- Leads an 18 mm cable bundle round a bend into a robot's hollow elbow shaft, and protects it there.
- Origin: the shaft's axis on the top of a steel base plate; x toward the arriving bundle, z away from the plate.
- The bundle arrives at x = 195, z = 95 mm, in a block clamp of 52 × 24 mm with two M6 screws 38 mm apart. The clamp's seat is 16 mm further out than the bundle's centre.
- It turns down into the shaft's mouth at z = 25 mm.
- A nut, 120 mm across, rises to z = 18 mm.
- The plate's opening is 126 mm wide; its screw heads begin 74 mm to either side of the axis.
- The hood is joined permanently to the plate.
- Open toward the bundle, dusty hall. 800 per year.

The walls have to stand between the plate's opening and its screw heads, so the hood is 136 mm wide outside. That also clears the nut by 6 mm on each side.

It is one blank of 2 mm DC01 with three bends. Two side walls fold down at 90°. At the back a flap folds down by 50°, and its slope covers the bend of the cable from behind. It ends 3 mm above the plate and 2 mm from each side wall. Dust can enter by these slits, as it can by the open front. The front stays open for the bundle.

The roof's underside lies at z = 111 mm, exactly the clamp's seat. Beyond the walls the roof runs on to x = 215 mm as a narrowing tongue with two 6.6 mm holes, and the clamp hangs under it. The bundle's pull thus goes into the hood and not into the bend.

DC01 folds without cracking and can be TIG welded to the plate. Both are then powder coated together.

The part in build123d (millimetres):

```python
"""Cable hood, drawn upside down: z = 0 is the roof's outer face, 113 mm from the base plate, and z runs toward the plate. x is as in the brief."""

from collections import namedtuple
from build123d import *

UP = Vector(0, 0, 1)
ORIGIN = Vector(0, 0, 0)
CLEARANCE = {4: 4.5, 5: 5.5, 6: 6.6, 8: 9, 10: 11, 12: 13.5, 16: 17.5, 20: 22}
Sheet = namedtuple("Sheet", "thickness corners holes windows flaps", defaults=((), (), ()))  # holes: (x, y, diameter)
Flap = namedtuple("Flap", "start end angle corners holes", defaults=((),))  # bent up from an edge, inside radius one thickness
THIN = 2
SHEET = 3
HOOD_HALF = 68
HOOD_HEIGHT = 116
HOOD_X = (-92, 5, 165, 215)  # foot of the slope, its top, end of the walls, end of the roof
CLAMP_SCREWS = 38


def box(a0, a1, b0, b1, radius):
    return [(a0, b0, radius), (a1, b0, radius), (a1, b1, radius), (a0, b1, radius)]


def polygon(corners):
    """A face through (x, y) corners; a third figure rounds that corner."""
    with BuildSketch() as sketch:
        with BuildLine():
            Polyline([p[:2] for p in corners], close=True)
        make_face()
        for radius in {p[2] for p in corners if len(p) > 2 and p[2]}:
            fillet([sketch.vertices().sort_by_distance(p[:2])[0] for p in corners if p[2:] == (radius,)], radius)
    return sketch.sketch


def blank(corners, holes=(), windows=()):
    """A flat outline, by its corners or its diameter, with its holes and windows."""
    with BuildSketch() as sketch:
        if isinstance(corners, list):
            add(polygon(corners))
        else:
            Circle(corners / 2)
        for x, y, d in holes:
            with Locations((x, y)):
                Circle(d / 2, mode=Mode.SUBTRACT)
        for opening in windows:
            add(polygon(opening), mode=Mode.SUBTRACT)
    return sketch.sketch


CLAMP_PAIR = (-CLAMP_SCREWS / 2, CLAMP_SCREWS / 2)
ROOF_HALF, WALL_LENGTH, WALL_HEIGHT, WALL_TOE = HOOD_HALF - 2 * THIN, HOOD_X[2] - HOOD_X[1] - 4, HOOD_HEIGHT - SHEET - 2 * THIN, HOOD_X[1] + 4 - HOOD_X[0]
HOOD_WALL = [(0, 0), (WALL_LENGTH, 0), (WALL_LENGTH, WALL_HEIGHT), (-WALL_TOE, WALL_HEIGHT), (-WALL_TOE, WALL_HEIGHT - 4), (-12, 4), (0, 4)]
HOOD_CLAMP_X = HOOD_X[3] - 20
CABLE_HOOD = Sheet(THIN, [(HOOD_X[1], -ROOF_HALF), (HOOD_X[2], -ROOF_HALF), (HOOD_X[3], -30, 6), (HOOD_X[3], 30, 6), (HOOD_X[2], ROOF_HALF), (HOOD_X[1], ROOF_HALF)],
                   [(HOOD_CLAMP_X, y, CLEARANCE[6]) for y in CLAMP_PAIR], (),
                   [Flap((HOOD_X[1], -ROOF_HALF), (HOOD_X[1], ROOF_HALF), 50, box(0, 2 * ROOF_HALF, 0, 140, 0)),
                    Flap((HOOD_X[1] + 4, ROOF_HALF), (HOOD_X[2], ROOF_HALF), 90, HOOD_WALL),
                    Flap((HOOD_X[2], -ROOF_HALF), (HOOD_X[1] + 4, -ROOF_HALF), 90, [(WALL_LENGTH - x, y) for x, y in HOOD_WALL])])
sheet = CABLE_HOOD

t = sheet.thickness
with BuildPart() as piece:
    extrude(blank(sheet.corners, sheet.holes, sheet.windows), amount=t, dir=UP)
    for flap in sheet.flaps:
        start, edge = Vector(flap.start), Vector(flap.end) - Vector(flap.start)
        hinge = Axis(start + UP * 2 * t, edge)
        with BuildSketch(Plane(start, x_dir=edge, z_dir=edge.cross(UP))):
            Rectangle(edge.length, t, align=Align.MIN)
        revolve(axis=hinge, revolution_arc=flap.angle)
        normal = UP.rotate(Axis(ORIGIN, edge), flap.angle)
        with BuildSketch(Plane(hinge.position - normal * 2 * t, x_dir=edge, z_dir=normal)):
            add(blank(flap.corners, flap.holes))
        extrude(amount=t)

result = piece.part
```
